This part joins two folding blades to a drone's motor. On the motor's flat top are four M5 threads on a 31 mm circle, at 45° to the line of the blades, and a shaft head 22 mm across stands up 3 mm in the centre. Each blade turns on a 10 mm shoulder screw, 42 mm from the axis, whose M8 thread ends 13 mm below the shoulder. The blade root, 35 mm across, makes a stack 16 mm high with its washers and spring. A flat strap lies on that stack, holds the screws' upper ends, and is clamped by the same four M5 screws.

At 2,400 rpm each blade pulls outwards with 5.5 kN and lifts with 163 N, centred 480 mm from the axis. It is used in spray, and 480 a year are needed.

The strap must clamp on metal and leave the blades free to turn. So the hub has two levels: a 13 mm thick base with an eye for each blade, and a 42 mm round boss that rises to 29 mm. The 16 mm between base and strap is just the blade's stack. The boss stays 3.5 mm clear of the blade roots.

The base takes the whole M8 thread. Its narrowest place is 20 mm wide, between boss and eye. If it carried the lift alone, 163 N at 457 mm would give about 132 MPa, and its half of the outward pull adds about 11 MPa. I choose 7075 for the margin under a load that repeats.

It is milled from both faces. Underneath, a recess 22.05 mm wide and 3.5 mm deep fits over the shaft head and centres the hub. An 18 mm bore above it saves weight.

CAD program (CadQuery, mm):

```python
"""Propeller hub."""

import math
import cadquery as cq

LEAD_IN = 0.8  # chamfer at the mouth of every seat
CLEAR = {3: 3.4, 4: 4.5, 5: 5.5, 6: 6.6, 8: 9}  # ISO 273 medium
SHAFT_HEAD = 22
BELL_TOP = 60
HUB_PCD = 31
HUB_T, HUB_D, HUB_EYE, PIVOT_X, STRAP_T = 13, 42, 34, 42, 4
PIVOT_L = 20
STRAP_Z = BELL_TOP + HUB_T + PIVOT_L - STRAP_T


def on_circle(diameter, angles):
    return [(diameter / 2 * math.cos(math.radians(a)), diameter / 2 * math.sin(math.radians(a))) for a in angles]


HUB_SCREWS = on_circle(HUB_PCD, range(45, 360, 90))


def seat(d, depth, lead=LEAD_IN):
    """A bore with a lead-in, up from the XY plane."""
    return (
        cq.Workplane("XZ")
        .polyline([(0, 0), (d / 2 + lead, 0), (d / 2, lead), (d / 2, depth), (0, depth)])
        .close()
        .revolve(360, (0, 0), (0, 1))
    )


def hub_plate():
    """A round middle and an eye for each blade, blended."""
    eyes = cq.Workplane("XY").pushPoints([(-PIVOT_X, 0), (PIVOT_X, 0)]).circle(HUB_EYE / 2).extrude(HUB_T)
    return (
        cq.Workplane("XY")
        .circle(HUB_D / 2)
        .extrude(HUB_T)
        .union(cq.Workplane("XY").rect(2 * PIVOT_X, 20).extrude(HUB_T))
        .union(eyes)
        .edges("|Z")
        .filter(lambda e: abs(abs(e.Center().y) - 10) < 0.01)
        .fillet(5.5)
    )


high = STRAP_Z - BELL_TOP
hub = (
    hub_plate()
    .union(cq.Workplane("XY").circle(HUB_D / 2).extrude(high))
    .cut(seat(SHAFT_HEAD + 0.05, 3.5))
)
hub = hub.faces(">Z").workplane(origin=(0, 0, 0)).pushPoints([(0, 0)]).hole(18)
hub = hub.faces(">Z").workplane(origin=(0, 0, 0)).pushPoints(HUB_SCREWS).hole(CLEAR[5])
hub = hub.faces(">Z").workplane(origin=(0, 0, 0)).pushPoints([(-PIVOT_X, 0), (PIVOT_X, 0)]).hole(8)

result = hub
```
